This part hangs a gearmotor and two end switches under the deck of a robot docking head, and comes out downward with them. Datum: the deck's underside, z = 0, on the motor axis.

- Deck: 50 mm bore, 7 mm deep; four M3 threads at 29 mm radius on the diagonals; a 4 mm dowel at (0, −29) that reaches 4 mm below the deck.
- It must pass a 66 mm bore from below.
- Gearmotor: 32 mm round, face at z = 0, pilot 16 × 2 mm, four M3 threads on a 26 mm circle at any angle. Peak torque 3 N·m.
- Switches stand at z = 6.7, at 0° and 90°. Each has two M2 screws 6.5 mm apart, centred 12.9 mm out and 1.95 mm to the clockwise side, seen from above, and needs ±0.6 mm of adjustment.
- Their screws pull on tapped strips 11.5 × 5 × 2.5 mm.
- Two pairs of thin switch wires pass down through it, in a push-in grommet for a 5 mm hole.
- Dry, indoors; 60 a year.

The bracket must centre the motor in the deck and still drop out below, so I make it a plug with a rim. The plug is 49.97 mm round and fills the bore. The rim, 64 mm round and 4 mm thick, seats on the deck and clears the 66 mm passage.

It is milled from 6061-T6. Plug, motor pilot and rim are cut in one set-up, so the shaft runs true to the deck. The dowel takes the torque: 3 N·m at 29 mm is 103 N.

A 35 mm recess in the rim lets the gearhead reach z = 0. Its four screws are countersunk from above and turned 37°, which brings them between the switch strips' pockets. Those pockets are 3 mm deep and leave 3.7 mm of metal to clamp. They are 0.7 mm wider than the strips all round, and the M2 screws run in 3.2 mm holes, so each switch can shift 0.6 mm either way. A 5 mm hole takes the wires.

The part in FreeCAD (millimetres):

```python
"""Motor bracket. The motor's face and the rim's seat are z = 0."""

import math
import FreeCAD as App
import Part
from FreeCAD import Vector

CLEAR = {2.5: 2.7, 3: 3.2, 4: 4.3, 6: 6.6}
PILOT_PLAY = 0.03
END_PLAY = 0.1
LEAD_IN = 0.5
DOWEL_D = 4
BRACKET_D, BRACKET_H, BRACKET_RIM_D, BRACKET_RIM_T, BRACKET_RECESS_D, BRACKET_SCREW_R = 50, 6.7, 64, 4, 35, 29
SWITCH_SET = 0.6
NUT_W = 5
NUT_RECESS_H = 3
CABLE_HOLE_D = 5
WIRE_HOLE_XY = 14.5
MOTOR_PCD = 26
MOTOR_PILOT_D = 16
MOTOR_ANGLE = 37  # its screws stand midway between the nut strips
SINK_D = 6.8  # countersink for ISO 10642 M3
SWITCH_OFFSET = 1.95
SWITCH_R = 7.9
SWITCH_HOLE_X = 5
SWITCH_HOLE_PITCH = 6.5


def polar(r, count, start=0.0):
    """Evenly spaced places on a circle."""
    return [(r * math.cos(math.radians(start + 360 * k / count)), r * math.sin(math.radians(start + 360 * k / count))) for k in range(count)]


def turned(x, y, angle):
    c, s = math.cos(math.radians(angle)), math.sin(math.radians(angle))
    return (x * c - y * s, x * s + y * c)


MOTOR_SCREWS = polar(MOTOR_PCD / 2, 4, MOTOR_ANGLE)
SWITCH_SIDES = (90, 0)  # where the two end switches stand, in degrees
NUT_CENTRE = (SWITCH_R + SWITCH_HOLE_X, -SWITCH_OFFSET)
NUT_HOLES = [(0, s * SWITCH_HOLE_PITCH / 2) for s in (1, -1)]
SWITCH_SCREWS = [turned(NUT_CENTRE[0], NUT_CENTRE[1] + y, a) for a in SWITCH_SIDES for _, y in NUT_HOLES]
BRACKET_SCREWS = polar(BRACKET_SCREW_R, 4, 45)
BRACKET_DOWEL = (0, -BRACKET_SCREW_R)
WIRE_HOLE = (WIRE_HOLE_XY, WIRE_HOLE_XY)


def hole(x, y, d):
    return Part.makeCylinder(d / 2, BRACKET_H + BRACKET_RIM_T + 2, Vector(x, y, -BRACKET_RIM_T - 1))


def lead_in(x, y, z, d, size=LEAD_IN):
    return Part.makeCone(d / 2, d / 2 + size, size, Vector(x, y, z - size))


def section(points):
    """A half section in (radius, z), to revolve about Z."""
    corners = [Vector(r, 0, z) for r, z in points]
    return Part.Face(Part.makePolygon(corners + corners[:1]))


def nut_outline(play=0.0):
    r, h = NUT_W / 2 + play, SWITCH_HOLE_PITCH / 2
    edges = [
        Part.LineSegment(Vector(r, -h, 0), Vector(r, h, 0)).toShape(),
        Part.Arc(Vector(r, h, 0), Vector(0, h + r, 0), Vector(-r, h, 0)).toShape(),
        Part.LineSegment(Vector(-r, h, 0), Vector(-r, -h, 0)).toShape(),
        Part.Arc(Vector(-r, -h, 0), Vector(0, -h - r, 0), Vector(r, -h, 0)).toShape(),
    ]
    return Part.Face(Part.Wire(edges))


def nut_recess():
    return nut_outline(SWITCH_SET + END_PLAY).translated(Vector(*NUT_CENTRE, 0))


def bracket_section():
    plug, rim, recess, pilot, c = (BRACKET_D - PILOT_PLAY) / 2, BRACKET_RIM_D / 2, BRACKET_RECESS_D / 2, MOTOR_PILOT_D / 2, LEAD_IN
    return [(pilot, BRACKET_H), (plug - c, BRACKET_H), (plug, BRACKET_H - c), (plug, 0), (rim, 0), (rim, -BRACKET_RIM_T),
            (recess, -BRACKET_RIM_T), (recess, 0), (pilot + c, 0), (pilot, c)]


part = section(bracket_section()).revolve(Vector(0, 0, 0), Vector(0, 0, 1), 360)
for places, d in ((BRACKET_SCREWS + MOTOR_SCREWS, CLEAR[3]), ([BRACKET_DOWEL], DOWEL_D), ([WIRE_HOLE], CABLE_HOLE_D), (SWITCH_SCREWS, 2 + 2 * SWITCH_SET)):
    for x, y in places:
        part = part.cut(hole(x, y, d))
for x, y in MOTOR_SCREWS:
    part = part.cut(lead_in(x, y, BRACKET_H, CLEAR[3], (SINK_D - CLEAR[3]) / 2))
for angle in SWITCH_SIDES:
    recess = nut_recess().extrude(Vector(0, 0, NUT_RECESS_H))
    part = part.cut(recess.rotated(Vector(0, 0, 0), Vector(0, 0, 1), angle))

result = part
Part.show(result)
```
